This stud links a steering knuckle to a suspension arm on a rented model car; there are four a car, 2,000 a year. Its ball turns in a 5.1 mm socket. With the ball's centre as datum, the socket's mouth is 4.5 mm wide at 1.2 mm, and the stud is put in through it, thread first. The knuckle's end face, 3.8 mm across, lies at 4.8 mm and has an M2.5 thread; nothing may go deeper than 8 mm, as a wheel bearing sits at 8.2 mm. The stud leans up to 37° in the socket. Behind the ball a plug leaves a 2.5 mm hexagonal opening for a key. Loads are 53 N of pull and 13 N sideways at the ball, and crashes will exceed them.

The 37° lean limits the neck. With a 0.5 mm fillet at the ball, 1.9 mm clears the 4.5 mm mouth; 2.2 mm would touch at about 34°. So thin a neck needs strong steel, and quenched and tempered 42CrMo4 leaves a reserve for crashes. It is turned in one chucking, which keeps ball and thread in line, and nickel-plated.

At the neck's foot, 13 N x 4.1 mm bends a 1.9 mm section with 79 MPa, and 53 N of pull adds 19 MPa.

A 3.6 mm collar passes the mouth and tightens on the knuckle's face, so the thread is not left to hold the stud straight. A relief behind it lets the collar seat. The M2.5 end is 3 mm long and stops at 7.8 mm.

The ball is 5 mm, cut flat 2.1 mm behind its centre. A 1.5 mm hexagon, 1.5 mm deep, takes a key through the plug.

The model, in build123d:

```python
"""Ball stud. Origin in the ball's centre; the thread points toward -z. Tight on its collar, the lower stud's tip stays 0.4 short of the bearing's seat."""

import math
from build123d import *

PITCH = {1.4: 0.3, 2: 0.4, 2.5: 0.45, 3: 0.5, 7: 0.5, 8: 0.5}
RELIEF = {2.5: (1.9, 0.9), 3: (2.3, 0.9)}  # diameter and width of a thread relief
CHIP_ROOM = 0.3
SOCKET_PILOT = 0.05  # a broached socket is drilled this much over its flats
DRILL_POINT = 118
BALL_D = 5
BALL_NECK_D = 1.9
BALL_TOP = 2.1
BALL_KEY = 1.5
BALL_SOCKET = 1.5
BALL_REACH, BALL_THREAD_D, BALL_THREAD, BALL_NECK_END, BALL_NECK_FILLET = 4.8, 2.5, 3, 4.1, 0.5
BALL_COLLAR_D, BALL_COLLAR_RIM = 3.6, 0.4  # the stud is tightened on this collar, which passes the seat's mouth
ON_FLOOR = (Align.CENTER, Align.CENTER, Align.MIN)


def outline(corners, plane=Plane.XY):
    """A closed sketch through corners (u, v) or (u, v, radius)."""
    with BuildSketch(plane) as shape:
        Polygon(*[corner[:2] for corner in corners], align=None)
        for corner in corners:
            if len(corner) > 2:
                fillet(shape.vertices().sort_by_distance(corner[:2])[0], corner[2])
    return shape.sketch


def hexagon(across_flats, z):
    with BuildSketch(Plane.XY.offset(z)) as shape:
        RegularPolygon(across_flats / 2, 6, major_radius=False)
    return shape.sketch


DOWN = (0, 0, -1)


def hole(x, y, z, along, d, depth, tap=0, tap_depth=0, ream=0, lead_in=0):
    """A drilled hole; depth is that of its full diameter."""
    return {"at": (x, y, z), "along": along, "d": d, "depth": depth, "tap": tap, "tap_depth": tap_depth, "ream": ream, "countersink": (ream or d) + 2 * lead_in if lead_in else 0}


def point_length(d):
    return d / 2 / math.tan(math.radians(DRILL_POINT / 2))


def drilled(holes):
    """What drills, reamers and taps take out."""
    with BuildPart() as chips:
        for h in holes:
            with Locations(Plane(h["at"], z_dir=h["along"])):
                Cylinder((h["ream"] or h["d"]) / 2, h["depth"], align=ON_FLOOR)
                with Locations((0, 0, h["depth"])):
                    Cone(h["d"] / 2, 0, point_length(h["d"]), align=ON_FLOOR)
                if h["countersink"]:
                    Cone(h["countersink"] / 2, 0, h["countersink"] / 2, align=ON_FLOOR)
                if h["tap"]:
                    Cylinder(h["tap"] / 2, h["tap_depth"], align=ON_FLOOR)
    return chips.part


def turned(corners):
    """The half section (radius, z) of a turned piece."""
    return outline(corners, Plane.XZ)


def threaded_end(thread, root, length):
    """The corners of a threaded end with its relief and chamfer, from the shoulder at z = root; length has a sign."""
    (relief, width), way, chamfer = RELIEF[thread], math.copysign(1, length), 0.8 * PITCH[thread]
    return [(relief / 2, root), (relief / 2, root + way * width), (thread / 2, root + way * width), (thread / 2, root + length - way * chamfer), (thread / 2 - chamfer, root + length), (0, root + length)]


def socket_pilot(key, top, depth):
    return hole(0, 0, top, DOWN, key + SOCKET_PILOT, depth + CHIP_ROOM)


BALL_SHANK = [(BALL_COLLAR_D / 2, BALL_COLLAR_RIM - BALL_REACH), (BALL_COLLAR_D / 2, -BALL_REACH), *threaded_end(BALL_THREAD_D, -BALL_REACH, -BALL_THREAD)]

with BuildPart() as stud:
    Sphere(BALL_D / 2)
    split(bisect_by=Plane.XY.offset(BALL_TOP), keep=Keep.BOTTOM)
    revolve(turned([(0, 0), (BALL_NECK_D / 2, 0), (BALL_NECK_D / 2, -BALL_NECK_END), *BALL_SHANK]))
    fillet([edge for edge in stud.edges().filter_by(GeomType.CIRCLE) if abs(edge.radius - BALL_NECK_D / 2) < 0.01 and edge.arc_center.Z > BALL_COLLAR_RIM - BALL_REACH], BALL_NECK_FILLET)
    add(drilled([socket_pilot(BALL_KEY, BALL_TOP, BALL_SOCKET)]), mode=Mode.SUBTRACT)
    extrude(hexagon(BALL_KEY, BALL_TOP), amount=-BALL_SOCKET, mode=Mode.SUBTRACT)

result = stud.part
```
